Both ends of an air cylinder's steel barrel need something for the end covers to bolt to.

- Barrel: 220 outside, 200 bore, weldable steel. This part goes round it, flush with the end.
- Each cover is 265 in diameter and is held by eight M10 screws on a 243 mm circle. The screws reach 12 mm beyond the cover's face.
- Pressure rating 10 bar on the full bore, so 31.4 kN pulls on a cover.
- The barrel's bore is honed after this part is fixed on.
- Indoors, painted. 72 a year, two to a cylinder.

A flat ring is enough, so it is laser cut from 12 mm S355 plate and welded to the barrel. Turning a flange from solid would waste most of the blank.

Its 265 outside matches the covers. The bore is 220.4: 0.2 mm a side lets it slide onto a tube of exactly 220 and still sit true for welding. Drawn tube of this size can be about 1 mm over or under, though, and then the ring as drawn jams or sits loose. So the tube's ends are measured before the rings are cut, and each ring's bore is made 0.4 mm larger than the end that it goes on. The thickness comes from the screws, as 12 mm uses all the thread that they reach, 1.2 times their diameter. Each carries 31.4 / 8 = 3.9 kN from pressure, little for an M10.

The 243 circle leaves about 6 mm of steel on either side of each thread. That is narrow, so the holes are drilled and tapped only after welding, when heat can no longer pull them out of place.

CAD program (build123d, mm):

```python
"""Barrel ring."""

import math
from build123d import *

BARREL_D = 220
RING_D, RING_T, RING_PCD, RING_PLAY = 265, 12, 243, 0.4
RING_BOLTS = tuple(22.5 + 45 * k for k in range(8))
UP = (Align.CENTER, Align.CENTER, Align.MIN)


def polar(d, angles, z=0):
    return [(d / 2 * math.cos(math.radians(a)), d / 2 * math.sin(math.radians(a)), z) for a in angles]


with BuildPart() as ring:
    Cylinder(RING_D / 2, RING_T, align=UP)
    Hole((BARREL_D + RING_PLAY) / 2)
    with Locations(*polar(RING_PCD, RING_BOLTS)):
        Hole(10 / 2)

result = ring.part
```
